- Presses a flexible ball bearing oval inside a strain wave gear's cup. Datum: the bearing's middle, positive toward the output.
- Bearing inner ring: bore 45.2, 8 wide, pushed on from the output side. Play is 0.01 on the cam and 0.01 in the cup.
- The cup's rim must be lifted 0.29 on the major axis and lowered as much on the minor; gear sets differ by some microns.
- Coupling insert: face at 4.1; two lugs 7.96 wide, 2.5 high, between 27 and 36 mm diameter.
- Rub washer: 36 across, face at −5.1.
- Hub: 26 mm shaft; the cam must float 0.5 each way.
- Drive torque 3.8 Nm peak, end thrust 230 N, up to 5,500 rpm in grease.
- The shop's grinders do no ovals.
- 3,000 a year.

Both plays eat into the lift, half of each on the radius, so the cam is made 0.30 mm oval to give the rim its 0.29. That makes it 45.79 by 44.59 mm.

As the oval can't be ground, it is finish-milled on bar already tempered to 35 HRC, with no later quench to move it. It is then gauged and sorted in steps of 0.002 mm, and each gear set gets the grade that fits. The blank is turned with a stub to hold it by, which is faced off last.

A 47.5 mm shoulder, 1 thick, stops the bearing on the motor side. The 27 mm bore gives the float. The slot for the lugs is 8 wide, 3 deep and 41.5 long. That length keeps the lugs off its corner radii at full float and leaves a 1.5 mm wall on the minor axis.

The part in build123d (millimetres):

```python
"""Cam. Z points to the output; Z = 0 is the motor-side face, at -5 from the bearing's middle."""

from build123d import *

UP = (Align.CENTER, Align.CENTER, Align.MIN)
EDGE = 0.3  # broken edge
SINK = 0.3  # countersink of a hole's mouth
WAVE = 0.29  # the cam lifts the rim so far on its major axis and lets it fall as far on the minor
WAVE_BORE = 45.2
WAVE_INNER_W = 8
WAVE_PLAY = 0.01  # on the cam and in the cup
CAM_WAVE = WAVE + WAVE_PLAY
FLOAT_BORE = 27  # cam and insert float 0.5 about the hub
CAM_SHOULDER_D, CAM_SHOULDER_T = 47.5, 1  # the flexible bearing stops here
CAM_L = CAM_SHOULDER_T + WAVE_INNER_W
SLOT_W = 8
SLOT_R = 2.2
CAM_SLOT_SPAN = 41.5
CAM_SLOT_L = 3


def from_above(z):
    return Location((0, 0, z))


def from_below(z):
    return Location((0, 0, z), (180, 0, 0))


def sunk_hole(d, depth):
    CounterSinkHole(d / 2, d / 2 + SINK, depth, counter_sink_angle=90)


mean = (WAVE_BORE - WAVE_PLAY) / 2
with BuildPart() as cam:
    with BuildSketch():
        Ellipse(mean + CAM_WAVE, mean - CAM_WAVE)  # finish-milled and graded, as the grinder does no ovals
    extrude(amount=CAM_L)
    chamfer(cam.edges().sort_by(Axis.Z)[-1], EDGE)
    Cylinder(CAM_SHOULDER_D / 2, CAM_SHOULDER_T, align=UP)
    with Locations(from_above(CAM_L), from_below(0)):
        sunk_hole(FLOAT_BORE, CAM_L)
    with BuildSketch(Plane.XY.offset(CAM_L)):
        RectangleRounded(SLOT_W, CAM_SLOT_SPAN, SLOT_R)
    extrude(amount=-CAM_SLOT_L, mode=Mode.SUBTRACT)

result = cam.part
```
